- Takes heat out of a motor shaft whose far end hangs in fumes of 160 °C, before it reaches the lower ball bearing; also stirs the air under that bearing.
- Datum: shaft axis and the shoulder of a steel bush on the shaft; z points to the motor.
- Bush: 13 mm across from z 0 to 4. A hexagon, 8.8 mm across flats, points down from the shoulder and can be spread over a sheet.
- Fixed parts: fan casing at z −6, bearing cup at z 5.4, frame ribs at z 6, frame skirts from radius 42.4.
- Speed: about 2,450 rpm, always the same way.
- 200,000 a year; cheap.

One stamping can be both the heat path and the fan. The wheel is 1.2 mm steel sheet with six arms, each about 15 mm wide near the hub and 3.5 mm at the tip. A vane 28 mm long is bent up along each arm's edge.

The hexagonal hole, 9 mm across flats, takes the bush with 0.2 mm of play. The bush's metal is then spread over the sheet and swells to fill the hole. That gives a positive drive and close contact for the heat.

The vanes stand 5.2 mm high from the sheet's underside and so end at z 4, with 1.4 mm left under the bearing cup. Their tips reach a radius of 41.4 mm, 1 mm inside the skirts.

The bends have an inside radius of 1 mm, less than the sheet's thickness, so the steel is the soft pressing grade DC01. It is zinc plated after forming, which covers the cut edges too.

CAD program (FreeCAD, mm):

```python
"""Cooling wheel. Here z = 0 is the sheet's underside, 1.2 mm below the bush's shoulder."""

from math import cos, radians, sin

import FreeCAD as App
import Part
from FreeCAD import Vector

SPIGOT_AF = 9
COOLER_T = 1.2
VANES, VANE_OFFSET, VANE_FROM, VANE_TO, VANE_H, VANE_BEND, VANE_TIP = 6, 14, 11, 39, 5.2, 1, 3.5
ARM_ROOT_W = 15


def polar(r, angle):
    return r * cos(radians(angle)), r * sin(radians(angle))


def bent_section(thickness, radius, lip):
    """A bend and its lip: the sheet runs along +x with its underside on y = 0, and turns up at x = 0."""
    outer = radius + thickness
    x_out, y_out = polar(outer, -45)
    x_in, y_in = polar(radius, -45)
    start = Vector(0, 0, 0)
    outer_end = Vector(outer, outer, 0)
    outer_tip = Vector(outer, outer + lip, 0)
    inner_tip = Vector(radius, outer + lip, 0)
    inner_end = Vector(radius, outer, 0)
    top = Vector(0, thickness, 0)
    edges = [
        Part.Arc(start, Vector(x_out, outer + y_out, 0), outer_end).toShape(),
        Part.LineSegment(outer_end, outer_tip).toShape(),
        Part.LineSegment(outer_tip, inner_tip).toShape(),
        Part.LineSegment(inner_tip, inner_end).toShape(),
        Part.Arc(inner_end, Vector(x_in, outer + y_in, 0), top).toShape(),
        Part.LineSegment(top, start).toShape(),
    ]
    return Part.Face(Part.Wire(edges))


def prism(points, height):
    corners = [Vector(x, y, 0) for x, y in points]
    return Part.Face(Part.makePolygon(corners + corners[:1])).extrude(Vector(0, 0, height))


edge = VANE_BEND + COOLER_T
arm_edge = VANE_OFFSET - edge

arm = prism([
    (0, 0),
    (VANE_FROM, arm_edge - ARM_ROOT_W),
    (VANE_TO, arm_edge - VANE_TIP),
    (VANE_TO, arm_edge),
    (0, arm_edge),
], COOLER_T)

# Stand the section up: its x runs along y, its y along z
section = bent_section(COOLER_T, VANE_BEND, VANE_H - edge)
section.Placement = App.Placement(
    Vector(VANE_FROM, arm_edge, 0), App.Rotation(Vector(1, 1, 1), 120)
)
vane = section.extrude(Vector(VANE_TO - VANE_FROM, 0, 0))
arm = arm.fuse(vane).removeSplitter()

wheel = arm
for i in range(1, VANES):
    wheel = wheel.fuse(arm.rotated(Vector(0, 0, 0), Vector(0, 0, 1), i * 360 / VANES))

spigot = prism([polar(SPIGOT_AF / 2 / cos(radians(30)), i * 60) for i in range(6)], COOLER_T)

result = wheel.cut(spigot).removeSplitter()
Part.show(result)
```
